Our motor's encoder rides on the shaft with its own small bearings. Something must stop its body from turning, yet let it follow the shaft's run-out of a few hundredths of a millimetre and an end movement of up to 0.2 mm without loading those bearings.

Heights are from the rear shield's mounting face. That face has two M3 threads on the x axis, 32 mm either side of the shaft. The encoder body is 44 mm across and stands from 3 to 21 mm. It has two flat pads on the y axis, their faces 54 mm apart, each with an M3 thread at 6.5 mm height.

At assembly the encoder is turned onto its electrical zero, so allow 8° of adjustment each way and then a firm hold. The cover leaves a room 77 mm square and 32 mm high. It gets to nearly 100 °C in there. 6,000 a year.

The body has to be free sideways and endways but stiff in rotation, which suits thin leaves set square to each other. I blank the part from 0.3 mm hard 301 strip and form it in one piece.

A flat ring sits 18 mm up, with a 46 mm bore that clears the encoder by 1 mm all round. Four leaves, 16 mm wide, hang from it. The two on x stand on the shield and flex along x. The two on y hold the encoder's pads and flex along y. Turning would have to bend all four across their width, so they resist it. For end movement the thin ring and its bends flex.

The feet turn outward and have curved slots, 3.2 mm wide, that give 8 degrees of trim each way. Inside bend radii are 1.8 mm, six times the thickness, because hard strip cracks over a sharp bend. Stiffness along the shaft still has to be measured.

CAD program (CadQuery, mm):

```python
"""Encoder tether. Origin under the ears. A ring on four upright leaves: those on x stand on the shield and give along x, those on y carry
the encoder and give along y, and all four are stiff against turning. The slots trim the encoder onto its zero."""

import math

import cadquery as cq

FLANGE_T = 18
HOUSING_L = 203
REAR_AT = FLANGE_T + HOUSING_L
REAR_T = 8
REAR_RING_H = 4
ENCODER_AT = 236
ENCODER_PAD = 7
TETHER_T, TETHER_BEND_R, TETHER_W, TETHER_H, TETHER_SPAN = 0.3, 1.8, 16, 18, 54  # span: inside the legs
TETHER_BORE, TETHER_CORNER_R, TETHER_TIP_R, TETHER_HOLE, TETHER_EDGE = 46, 17, 2, 3.2, 4.5
TETHER_OUTER_R, TETHER_TRIM = 32, 8  # degrees each way
TETHER_AT = REAR_AT + REAR_T + REAR_RING_H
PAD_SCREW_AT = ENCODER_AT + ENCODER_PAD / 2


def polar(radius, degrees):
    return radius * math.cos(math.radians(degrees)), radius * math.sin(math.radians(degrees))


def tether_leg(plane, foot):
    """A bent leg: foot draws its lower end on that plane, from the inside of the leg round to the outside."""
    side = (
        cq.Workplane(plane)
        .moveTo(ring - 1, TETHER_H)
        .lineTo(ring, TETHER_H)
        .tangentArcPoint((inner, TETHER_H - tight), relative=False)
    )
    return (
        foot(side)
        .lineTo(outer, TETHER_H - tight)
        .tangentArcPoint((ring, TETHER_H + t), relative=False)
        .lineTo(ring - 1, TETHER_H + t)
        .close()
        .extrude(TETHER_W / 2, both=True)
    )


def ear_foot(side):
    return (
        side.lineTo(inner, wide)
        .tangentArcPoint((inner + wide, 0), relative=False)
        .lineTo(ear, 0)
        .lineTo(ear, t)
        .lineTo(outer + tight, t)
        .tangentArcPoint((outer, t + tight), relative=False)
    )


def straight_foot(side):
    return side.lineTo(inner, screw - TETHER_EDGE).lineTo(outer, screw - TETHER_EDGE)


t, tight, wide = TETHER_T, TETHER_BEND_R, TETHER_BEND_R + TETHER_T
ring, inner, outer, ear = TETHER_SPAN / 2 - tight, TETHER_SPAN / 2, TETHER_SPAN / 2 + t, TETHER_OUTER_R + TETHER_EDGE
screw = PAD_SCREW_AT - TETHER_AT

slot_in, slot_out = TETHER_OUTER_R - TETHER_HOLE / 2, TETHER_OUTER_R + TETHER_HOLE / 2
slot = (
    cq.Workplane("XY")
    .moveTo(*polar(slot_in, -TETHER_TRIM))
    .threePointArc((slot_in, 0), polar(slot_in, TETHER_TRIM))
    .tangentArcPoint(polar(slot_out, TETHER_TRIM), relative=False)
    .threePointArc((slot_out, 0), polar(slot_out, -TETHER_TRIM))
    .tangentArcPoint(polar(slot_in, -TETHER_TRIM), relative=False)
    .close()
    .extrude(t)
)
shield_leg = tether_leg("XZ", ear_foot).edges("|Z and >X").fillet(TETHER_TIP_R).cut(slot)

screw_hole = cq.Workplane("XZ", origin=(0, outer, screw)).circle(TETHER_HOLE / 2).extrude(t)
encoder_leg = tether_leg("YZ", straight_foot).edges("|Y and <Z").fillet(TETHER_TIP_R).cut(screw_hole)

tether = (
    cq.Workplane("XY", origin=(0, 0, TETHER_H))
    .rect(2 * ring, 2 * ring)
    .extrude(t)
    .edges("|Z")
    .fillet(TETHER_CORNER_R)
    .cut(cq.Workplane("XY", origin=(0, 0, TETHER_H)).circle(TETHER_BORE / 2).extrude(t))
)
for leg in (shield_leg, encoder_leg):
    tether = tether.union(leg).union(leg.rotate((0, 0, 0), (0, 0, 1), 180))

result = tether
```
